A crumb tray under an oven's conveyor is drawn out endwise every day, often with a greasy or gloved hand. It needs something to hold. The tray's end wall is 675 mm wide, 9 mm high and 1 mm thick; take the top edge of its outer face as datum. The conveyor's lowest edge passes 1 mm above this level, and a removable shelf ends 4 mm above it, just outside the tray's end. Below and outward there is free space. Somebody may lean on the grip with 200 N. It is washed with the tray. 400 are needed a year.

With only 1 mm free above, the grip has to go outward and down. I fold an angle from 1.5 mm 304: a flat 22 mm wide, level with the tray's top edge, and a lip turned down 14 mm. Fingers hook behind the lip from below, in a gap of 20.5 mm.

It is 200 mm long, enough for a whole hand, and gives a long seam to weld to the tray's thin wall. With 200 N on the outer edge, the flat sees 200 × 22 / 75 = 59 MPa at the wall if the seam is unbroken, well within 304. The tray's 1 mm wall is weaker: it takes the same 4400 Nmm on 200 × 1² / 6 = 33 mm³, which makes 132 MPa, against a yield point of about 210 MPa. The weld is stitched, so that the 1 mm wall stays straight, but the stitches must cover most of the length: six of 25 mm, with gaps of 10 mm. On these 150 mm the wall sees up to 4400 / 25 = 176 MPa, which holds with little to spare.

Laser and one bend make it. The open angle holds no water and drains when the tray is washed. All cut edges are deburred, the lower one above all, since fingers close round it.

CAD program (FreeCAD, mm):

```python
"""Tray grip."""

import math

import FreeCAD as App
import Part
from FreeCAD import Vector

STOUT = 1.5
TRAY_GRIP = (200, 22, 14)

wide, out, down = TRAY_GRIP


def point(x, z):
    return Vector(x, -wide / 2, z)


# Bent sheet: outer bend radius 2 * STOUT, inner bend radius STOUT
bend = point(out - 2 * STOUT, -2 * STOUT)
diagonal = Vector(math.sqrt(0.5), 0, math.sqrt(0.5))

p1 = point(out, -down)
p2 = point(out, -2 * STOUT)
p3 = point(out - 2 * STOUT, 0)
p4 = point(0, 0)
p5 = point(0, -STOUT)
p6 = point(out - 2 * STOUT, -STOUT)
p7 = point(out - STOUT, -2 * STOUT)
p8 = point(out - STOUT, -down)

profile = Part.Wire([
    Part.LineSegment(p1, p2).toShape(),
    Part.Arc(p2, bend + diagonal * (2 * STOUT), p3).toShape(),
    Part.LineSegment(p3, p4).toShape(),
    Part.LineSegment(p4, p5).toShape(),
    Part.LineSegment(p5, p6).toShape(),
    Part.Arc(p6, bend + diagonal * STOUT, p7).toShape(),
    Part.LineSegment(p7, p8).toShape(),
    Part.LineSegment(p8, p1).toShape(),
])

result = Part.Face(profile).extrude(Vector(0, wide, 0))
Part.show(result)
```
